Two battery packs, 3.5 kg together, ride on this plate on top of an inspection drone. At full thrust they press on it with 120 N, between 66 mm ahead of the centre and 52 mm behind it. Their straps go round the plate, through the open bay below.

Positions are in mm from the aircraft's centre, x to the left, y to the rear. Eight posts carry the plate and take M3 screws from above: two at (±93, 0), and three pairs, 32 apart, centred on lines 107 out at 30°, 150° and 270°. Two power inlets, each 22 × 10 with corners of 2 mm radius, stand up through it at (±22, 103), long side across. Parts under the middle end 5 mm below the plate; screw heads beside the inlets end 1.2 mm below it. At the front, a wall 61 wide rises past the plate's edge, its rear face 113.3 ahead of the centre.

It flies in dry weather only. We build 300 a year.

The plate may not sag onto the parts 5 mm below its middle, and it must be light. I use 3 mm carbon-epoxy plate at 55 GPa, routed and drilled.

As a severe case, let a strip 100 mm wide carry all 120 N at the middle of the 186 mm between the side posts. It sags 120 × 186³ / (48 × 55,000 × 225) = 1.3 mm, at 37 MPa. The real load is spread out, and six more posts help.

The outline is a hexagon, 113 mm from centre to side, which leaves 4.4 mm outside the post holes and 0.3 mm to the wall at the front. It has a short lobe to 122 mm at each corner. Corners at the lobes' tips and feet have 2 mm radii. Square edges of routed carbon can cut the packs' straps, so the outline's upper and lower edges are rounded to 1 mm all round. That leaves 1 mm of the 3 mm upright between them.

The only openings besides eight 3.2 mm screw holes are the two for the inlets. They are 22.6 × 10.6 mm, 0.3 mm clear all round, and leave 4.7 mm to the rear edge. The 1.2 mm gap over the screw heads there is to be tested under load.

The model, in CadQuery:

```python
"""Top plate."""

from math import cos, hypot, radians, sin
import cadquery as cq

ARMS = 6
SECTOR = 360 / ARMS
PLATE_T = 3
TOP_OUTLINE = (113, 116, 122, 22.5, 2)
CORNER_R = 2
EDGE_R = 1  # the packs' straps run over the outline's edges
M3_CLEAR = 3.2
SHORT_STANDOFF_R, SHORT_STANDOFF_ARMS = 93, (0, 3)
LONG_STANDOFF_R, LONG_STANDOFF_PITCH = 107, 32
ANTENNA_SIDES, NOSE_SIDE = (30, 150), 270
INLET_X = 22
INLET_Y = 103
INLET_SIZE = (22, 10, 20)


def turned(points, angle):
    """Points of the plan, turned about the centre."""
    c, s = cos(radians(angle)), sin(radians(angle))
    return [(x * c - y * s, x * s + y * c) for x, y in points]


def round_the_frame(points, start=0):
    return [p for k in range(ARMS) for p in turned(points, start + SECTOR * k)]


SHORT_STANDOFF_HOLES = [turned([(SHORT_STANDOFF_R, 0)], SECTOR * k)[0] for k in SHORT_STANDOFF_ARMS]
LONG_STANDOFF_HOLES = [p for side in (*ANTENNA_SIDES, NOSE_SIDE) for p in turned([(LONG_STANDOFF_R, s * LONG_STANDOFF_PITCH / 2) for s in (-1, 1)], side)]


def plate_blank(apothem, lobe_start, lobe_end, lobe_half, blend):
    """A hexagon with a lobe over each arm."""
    half = (apothem - lobe_start * cos(radians(SECTOR / 2))) / sin(radians(SECTOR / 2))
    return (
        cq.Workplane("XY")
        .polyline(round_the_frame([(lobe_start, -half), (lobe_end, -lobe_half), (lobe_end, lobe_half), (lobe_start, half)]))
        .close()
        .extrude(PLATE_T)
        .edges("|Z")
        .filter(lambda e: hypot(e.Center().x, e.Center().y) < lobe_end)
        .fillet(blend)
        .edges("|Z")
        .filter(lambda e: hypot(e.Center().x, e.Center().y) > lobe_end)
        .fillet(CORNER_R)
    )


inlets = (
    cq.Workplane("XY")
    .pushPoints([(-INLET_X, INLET_Y), (INLET_X, INLET_Y)])
    .rect(INLET_SIZE[0] + 0.6, INLET_SIZE[1] + 0.6)
    .extrude(PLATE_T)
    .edges("|Z")
    .fillet(CORNER_R)
)

plate = (
    plate_blank(*TOP_OUTLINE)
    .faces("<Z or >Z")
    .edges()
    .fillet(EDGE_R)  # before the openings, so that only the outline is rounded
    .faces(">Z")
    .workplane(origin=(0, 0, 0))
    .pushPoints(SHORT_STANDOFF_HOLES + LONG_STANDOFF_HOLES)
    .hole(M3_CLEAR)
    .cut(inlets)
)

result = plate
```
